A tilting tray hangs from two pivots, and this part links the tray to one of them. Datum: the pivot's axis at the tray's middle plane; y outward, z up, in mm.

- Tray: underside at z −13, edge at y 40, two M3 threads at x ±5, y 33.5, open from below.
- Pivot: a fixed brass bush of 6.92 diameter along y. Its flange faces inward at y 45.7; a washer faces outward at y 39.8. The part turns on the bush through 50 degrees and must not be pinched.
- Radial load up to 85 N when the tilting drive stalls.
- Sideways push of 50 N from the flange.
- Room: 15 mm above and to either side of the pivot, 25 mm below it.
- Two a year, used indoors.

The tray lies below its pivot, so the part is an L: an upright plate beside the tray's edge and a 5 mm foot under the tray, with two M3 clearance holes.

The plate is 5.5 mm thick. Between flange and washer there are 5.9 mm, so 0.4 mm of end play remains and the lug cannot be pinched. The bush's hole is reamed to 7 mm, which leaves 0.08 mm to turn in. At 85 N the bush presses with 85/(6.92 × 5.5) = 2.2 MPa.

A sideways push of 50 N bends the 20 mm wide plate over 13 mm, which makes 6 MPa. That would be small for any plastic, but a print with layers across the corner could split there. So the PETG lug is printed on its side, and the layers run round the corner. The outer corner has a 2 mm radius.

CAD program (CadQuery, mm):

```python
"""Tray lug."""

import cadquery as cq

M3_CLEAR = 3.4
LEAD_IN = 0.4
BUSH_HOLE = 7
TRAY_HALF = (69, 40)
TRAY_T = 5
TRAY_TOP = -8
TRAY_UNDER = TRAY_TOP - TRAY_T
LUG_HALF = 10
LUG_TOP = 9.5
LUG_T = 5.5
LUG_FOOT = (28, 5)  # y of its inner end, thickness
LUG_SCREWS = (5, 33.5)
LUG_HOLES = [(x * LUG_SCREWS[0], y * LUG_SCREWS[1]) for y in (-1, 1) for x in (-1, 1)]

inner, (toe, foot) = TRAY_HALF[1], LUG_FOOT
lug = (
    cq.Workplane("YZ")
    .polyline(
        [
            (toe, TRAY_UNDER - foot),
            (inner + LUG_T, TRAY_UNDER - foot),
            (inner + LUG_T, LUG_TOP),
            (inner, LUG_TOP),
            (inner, TRAY_UNDER),
            (toe, TRAY_UNDER),
        ]
    )
    .close()
    .extrude(LUG_HALF, both=True)
    .faces("<Z")
    .edges(">Y")
    .fillet(2)
)
lug = (
    lug.faces(">Y")
    .workplane(origin=(0, 0, 0))
    .cskHole(BUSH_HOLE, BUSH_HOLE + 2 * LEAD_IN, 90)
)
lug = (
    lug.copyWorkplane(cq.Workplane("XY", origin=(0, 0, TRAY_UNDER)))
    .pushPoints(LUG_HOLES[2:])
    .hole(M3_CLEAR, foot)
)

result = lug
```
